Two of these legs, joined by two 6 mm steel rods, form the wider frame of a folding footrest with crossed legs. Measured from the pivot along the leg, the rods are 116 mm toward the floor and 132 mm toward the head; their ends enter the inside face by 14 mm and must not show outside. An M6 pivot screw passes through on its plain shank. Its 11 mm washers seat 9.2 mm from the inside face, and washers and head, 6.3 mm high in all, must stay below the outside face. The floor is 56 mm below the pivot when the leg leans at 22° and 98 mm below at 47°. The floor pushes up with at most 150 N, 110 mm out from the pivot, and the upper rod and the pivot each load the leg with up to 430 N. The folded pack may be 310 mm long and 30 mm thick. Indoor use; 40,000 legs a year.

Beech strip of 21 x 18 mm, with 2 mm chamfers, is sawn to 276 mm and routed. The floor's push gives 150 x 110 = 16.5 N·m at the pivot, where the recess leaves about 1,125 mm³ of section: 15 MPa, which beech carries easily.

The rod seats are 6.3 mm across and 15 mm deep. That leaves 0.15 mm around each rod and 1 mm at its end for epoxy, with 3 mm of wood closing the outside.

The pivot hole is 6.3 mm, with an 11.5 mm counterbore 8.8 mm deep that sinks the screw head 2.5 mm. On the remaining 9.2 mm of wood the shank presses with 430 / (6 x 9.2) = 8 MPa.

The ends are arcs of 11.5 mm radius. The lower one is centred 118.5 mm from the pivot, which suits both floor heights. Only the counterbore needs a second clamping.

The part in CadQuery (millimetres):

```python
"""Outer leg. Origin on the pivot, head toward +x, rod seats toward +y."""

import cadquery as cq

EDGE_CHAMFER = 2  # on the long edges
LEG_W, LEG_T = 21, 18
OUTER_FOOT, OUTER_HEAD = 130, 146
OUTER_END_R = 11.5
ROD_D = 6
ROD_INSET = 14  # from the ends of the outer leg
ROD_GRIP = 14  # length of rod in each seat
GLUE_LINE, END_ROOM = 0.15, 1  # room for epoxy round the rod and under its end
PIVOT_HOLE = 6.3
POCKET_D = 11.5  # counterbore for the screw head and its washers
SCREW_SINK = 8.8
SEAT_D, SEAT_DEPTH = ROD_D + 2 * GLUE_LINE, ROD_GRIP + END_ROOM
PIVOT_TO_CATCH = OUTER_HEAD - ROD_INSET
OUTER_SEATS = (ROD_INSET - OUTER_FOOT, PIVOT_TO_CATCH)
LEFT, RIGHT = 1, -1  # toward the inside and the outside face, as the sign of y


def cheek(side):
    """The broad face of a leg that looks to that side."""
    return cq.Workplane(
        cq.Plane(origin=(0, side * LEG_T / 2, 0), xDir=(1, 0, 0), normal=(0, side, 0))
    )


def outer_leg_outline():
    return cq.Workplane("XZ", origin=((OUTER_HEAD - OUTER_FOOT) / 2, 0, 0)).slot2D(
        OUTER_FOOT + OUTER_HEAD, 2 * OUTER_END_R
    )


leg = (
    cq.Workplane("XY", origin=((OUTER_HEAD - OUTER_FOOT) / 2, 0, 0))
    .box(OUTER_FOOT + OUTER_HEAD, LEG_T, LEG_W)
    .edges("|X")
    .chamfer(EDGE_CHAMFER)
    .intersect(outer_leg_outline().extrude(LEG_T, both=True))
)
leg = (
    leg.copyWorkplane(cheek(LEFT))
    .pushPoints([(x, 0) for x in OUTER_SEATS])
    .hole(SEAT_D, SEAT_DEPTH)
)
leg = (
    leg.copyWorkplane(cheek(RIGHT))
    .pushPoints([(0, 0)])
    .cboreHole(PIVOT_HOLE, POCKET_D, SCREW_SINK)
)

result = leg
```
